Please close the underside of a 3.85 kg floor robot, 60,000 a year. Datum: the floor under its centre; x left, y rear, z up, mm.

- Chassis face: z 18.5. Its 2.9 mm screws: (±70, -122), (±70, -42), (±125, 48.5), (±121.5, 103.5).
- Leave free: tyres, |x| 110–129, y ±35, and their arms out to |x| 145.3, y -53 to 18, swinging down 26 at the axle; brush guard, |x| to 105, y 14–78.3; drawer, |x| to 97.5, from y 84; caster, radius 23.4 at (0, -134); four sensor windows 29.6 wide, radius 154–164.5, at 17° and 63° either side of the front; the bumper's four tabs, z 15.8–18, which slide back 4 with it: two at |x| 79–89, y -149.5 to -130.5, and two 14 wide, radius 159–168, at 82° either side of the front; the roller's gearbox, x -104.5 to -90, which hangs to z 11.8 at y 12.8 and 13.3 at y 6.
- A side brush turns at (-107, -102): arms to radius 39, tops at z 11; hub and collar to radius 14.6.
- Carry a 0.4 kg battery at z 12.5, y -84, and a lamp pane 126 × 15 × 1.5 at (0, -49).
- Hold up the roller's 5 mm pivots, |x| 106–108, y -8.5, z 21.2. Stop its left arm (x 101–104) at y 10.4, z 17.8.
- The bumper, pushed back 4, ends in a 37° ramp at radius 166, z 16. Sills press with 38 N.
- Stay 8 above the floor.

The cover is a wide, shallow tray with many openings, so I mould it in ABS and draw it straight up and down. The floor is 2.5 mm thick and lies 10 mm above the ground. Ribs rise to 18.4 mm, just short of the chassis, and rims round the caster and drawer openings stiffen the cut edges.

At the front the edge continues the bumper's 37° ramp, so a sill slides on under the belly instead of catching a step. Elsewhere the rim is chamfered from 10 to 14.5 mm.

Over the side brush the floor is dished up to 13.6 mm, which gives its hub and arms room to turn. Walls beside the wheel openings reach the chassis face and close the slots of the roller's pivots from below. A separate rest at 17.8 mm stops the roller's arm.

The screw seats are sunk to 15.5 mm, so no head stands out below the belly. The lamp pane drops into a recess from inside, behind a bevelled 122 × 12 mm slot.

CAD program (CadQuery, mm):

```python
"""Bottom cover."""

import math
import cadquery as cq

DRAFT = 0.6
SIDES = (1, -1)


def both(*spots):
    """Each place on the left and on the right."""
    return [(side * x, y) for x, y in spots for side in SIDES]


CLEAR = 3.2
HEAD_ROOM = 6.4
BELLY, BELLY_IN = 10, 12.5
PLATE = 18.5
SHELL_START = 16
COVER_SCREWS, COVER_SEAT = both((70, -122), (70, -42), (125, 48.5), (121.5, 103.5)), 15.5
BUMPER_TRAVEL = 4
RAMP = math.tan(math.radians(37))
GUIDE_PEGS = both((84, -136))
CLIFF_ANGLES = (17, -17, 63, -63)
CLIFF_PANE, CHIN_R, CHIN_Z, CHIN_TOP = (30, 154.2, 164.5), 165.2, 16.6, 17.8
UV_Y, UV_SLOT, UV_PANE, UV_PANE_Z = -49, (122, 12), (126, 15, 1.5), 11.2
CASTER_Y, CASTER_WELL_R = -134, 24.3
BRUSH_AT = (-107, -102)
ROLLER_Y = 36.5
GEARBOX_X = -90
FLOAT_PIVOT = (45, 2.2)
FLOAT_DROP = 2
FLOAT_Y = ROLLER_Y - FLOAT_PIVOT[0]


def bearing_to(a, b):
    return math.degrees(math.atan2(b[1] - a[1], b[0] - a[0]))


GUARD_X = 105
GUARD_Y = (14, 74)
BIN_X = 97.5
BIN_FRONT = 84


def disc(r, *spots):
    return cq.Sketch().push(spots or [(0, 0)]).circle(r).reset()


def poly(points, r=0):
    sketch = cq.Sketch().polygon([*points, points[0]])
    return sketch.vertices().fillet(r).reset() if r else sketch


def rect(x0, x1, y0, y1, r=0):
    return poly([(x0, y0), (x1, y0), (x1, y1), (x0, y1)], r)


def pad(w, h, at=(0, 0), r=0):
    return rect(at[0] - w / 2, at[0] + w / 2, at[1] - h / 2, at[1] + h / 2, r)


def mirrored(body):
    """A body and its twin on the other side."""
    return body.mirror("YZ", union=True)


def prism(sketch, z0, z1, draft=DRAFT):
    """A sketch drawn out from z0 to z1; it narrows toward z1 by the draft."""
    return cq.Workplane("XY", origin=(0, 0, z0)).placeSketch(sketch).extrude(z1 - z0, taper=draft)


def slab(sketch, z0, z1):
    return cq.Workplane("XY", origin=(0, 0, z0)).placeSketch(sketch).extrude(z1 - z0)


def flared(x0, x1, y0, y1, z0=8, z1=20):
    """A sharp-cornered block that widens toward z1 by the draft."""
    w, h, grow = x1 - x0, y1 - y0, 2 * (z1 - z0) * math.tan(math.radians(DRAFT))
    return (
        cq.Workplane("XY", origin=((x0 + x1) / 2, (y0 + y1) / 2, z0))
        .rect(w, h)
        .workplane(offset=z1 - z0)
        .rect(w + grow, h + grow)
        .loft(ruled=True)
    )


def spun(profile, at=(0, 0)):
    """A profile of (radius, z) revolved about an upright axis."""
    return cq.Workplane("XZ", origin=(*at, 0)).polyline(profile).close().revolve(360, (0, 0), (0, 1))


def swung(body, angle):
    return body.rotate((0, 0, 0), (0, 0, 1), angle)


def strip_tabs(play):
    """The room in which the tabs slide that lie under the chassis and keep the bumper down."""
    x, y = GUIDE_PEGS[0]
    tabs = slab(pad(10 + 2 * play, 19, (x, y - 4), 2), 5, 20)
    tabs = tabs.union(swung(slab(rect(-7 - play, 7 + play, -168, -159, 2), 5, 20), 82))
    return mirrored(tabs.union(tabs.translate((0, BUMPER_TRAVEL + play, 0))))


def bin_notch(grow=0):
    return -BIN_X - 0.6 - grow, BIN_X + 0.6 + grow, BIN_FRONT - 0.9 - grow, 190


def cover_profile(lift=0):
    """The underside of the bottom cover, from its flat middle out over the chamfer."""
    return [(0, BELLY + lift), (146 - lift / 10, BELLY + lift), (167.6 - lift / 2, 14.5 + lift * 0.9)]


DISH = [(0, 13.6), (16, 13.6), (41, BELLY)]


def brush_dish():
    return spun([(0, BELLY - 1), *DISH, (DISH[-1][0], BELLY - 1)], BRUSH_AT)


def uv_bevel():
    return prism(pad(UV_SLOT[0] + 1.2, UV_SLOT[1] + 1.2, (0, UV_Y), 1.6), BELLY, BELLY + 0.6, 45)


def before_chin(inner=0):
    """All that lies ahead of the chin, whose ramp carries on that of the pushed bumper's strip."""
    r, z = CHIN_R - inner, CHIN_TOP if inner else CHIN_Z
    chin = spun([(0, 5), (r - (z - 5) / RAMP, 5), (r, z), (r, 21), (0, 21)], (0, BUMPER_TRAVEL))
    return slab(rect(-180, 180, -180, SHELL_START), 5, 21).cut(chin)


thick = BELLY_IN - BELLY
cover = spun([*cover_profile(), (171, PLATE), (0, PLATE)])
room = spun([(0, BELLY_IN), (145.8, BELLY_IN), (163, 15.6), (165.8, 15.6), (168.3, PLATE), (168.3, 20), (0, 20)])
room = room.cut(spun([(0, BELLY), *((r, z + 2) for r, z in DISH), DISH[-1]], BRUSH_AT)).cut(before_chin(1.8))
cover = cover.cut(room).cut(brush_dish())
cover = cover.cut(slab(disc(170), CHIN_TOP, 20).cut(slab(rect(-200, 200, SHELL_START, 200), CHIN_TOP - 1, 21)))
cover = cover.cut(strip_tabs(0.6).cut(slab(disc(160, (0, BUMPER_TRAVEL)), 4, 21)))

# Screw bosses, rims round caster and bin, and rests for the floating roller that also back the webs beside the wheels
cover = cover.union(prism(disc(HEAD_ROOM / 2 + 1.8, *COVER_SCREWS[:6]), BELLY + thick / 2, PLATE))
stop_y = 10.4
stop_top = PLATE - (stop_y - FLOAT_Y) * math.tan(math.radians(FLOAT_DROP))
cover = cover.union(prism(rect(100, 105, stop_y - 2.4, stop_y), 11, stop_top))
cover = cover.cut(slab(rect(-GUARD_X - 0.5, GEARBOX_X + 1, 6, GUARD_Y[0]), BELLY_IN - 1.1, BELLY_IN))
rims = (
    prism(disc(CASTER_WELL_R + 1.8, (0, CASTER_Y)), 11, PLATE)
    .union(prism(rect(*bin_notch(2)), 11, PLATE).intersect(prism(disc(169), 11, PLATE)))
    .union(mirrored(prism(rect(116.8 - 1.8, 126.2 + 1.8, 92 - 1.8, 108 + 1.8, 1.5 + 1.8), 11, PLATE)))
)
rests = mirrored(prism(rect(106.1, 108.6, FLOAT_Y - 5, 43), 11, PLATE))
underside = spun([(0, 5), *cover_profile(1), (170, PLATE), (175, PLATE), (175, 5)])
cover = cover.union(rims.union(rests).cut(underside))
cover = cover.cut(before_chin())

ribs = [(-100, 100, y - 0.8, y + 0.8) for y in (-22, -61.5)] + [(-50, 50, -107.3, -105.7)]
for rib in ribs:
    cover = cover.union(prism(rect(*rib), BELLY + 1, PLATE - 0.1))
for x, y0, y1 in ((12, -22, -18), (45, -38, -22), (45, -138, -106), (90, -61, -22), (135, 28, 52)):
    cover = cover.union(mirrored(prism(rect(x - 0.8, x + 0.8, y0, y1), BELLY + 1, PLATE - 0.1)))

wheel_opening = poly([(108.5, -42), (126, -42), (126, -54), (146, -54), (146, 18), (131, 18), (131, 39.5), (108.5, 39.5)], 1.5)
cover = cover.cut(mirrored(prism(wheel_opening, 8, 20, -DRAFT)))
cover = cover.cut(flared(-GUARD_X - 0.8, GUARD_X + 0.8, GUARD_Y[0] - 1.2, GUARD_Y[1] + 2))
cover = cover.cut(flared(-88, 88, 60, 80.3))
cover = cover.cut(flared(*bin_notch()))
for opening in (disc(CASTER_WELL_R, (0, CASTER_Y)), disc(15, BRUSH_AT)):
    cover = cover.cut(prism(opening, 8, 20, -DRAFT))

w, r0, _ = CLIFF_PANE
notch = poly([(side * x, -r) for side in SIDES for x, r in ((w / 2 + 0.2, r0 - 0.2), (w / 2 + 0.2, 159.5), (w / 2 + 6, 168))[::-side]], 1)
for a in CLIFF_ANGLES:
    cover = cover.cut(swung(prism(notch, 8, 20, -DRAFT), a))

seams = mirrored(slab(poly([(126.2, 105.6), (133, 106.6), (135, 104.2), (135.4, 104.5), (133.2, 107.1), (126.2, 106.1)]), 5, 20))
cover = cover.cut(seams.intersect(spun([(0, 5), *cover_profile(0.4), (170, 5)])))

brush_slot = swung(slab(rect(0, 25, -9, 9), 5, 20), bearing_to((0, BUMPER_TRAVEL), BRUSH_AT))
cover = cover.cut(brush_slot.translate((*BRUSH_AT, 0)))
cover = cover.cut(slab(pad(*UV_SLOT, (0, UV_Y), 1), 5, 20))
cover = cover.cut(uv_bevel())
cover = cover.cut(slab(pad(UV_PANE[0] + 2, UV_PANE[1] + 2, (0, UV_Y), 1), UV_PANE_Z, BELLY_IN + 0.1))
cover = cover.cut(prism(disc(HEAD_ROOM / 2 + 0.1, *COVER_SCREWS[:6]), 8, COVER_SEAT))
cover = cover.cut(mirrored(prism(rect(116.8, 126.2, 92, 108, 1.5), 8, COVER_SEAT)))
cover = cover.cut(slab(disc(CLEAR / 2, *COVER_SCREWS), 8, 20))

result = cover
```
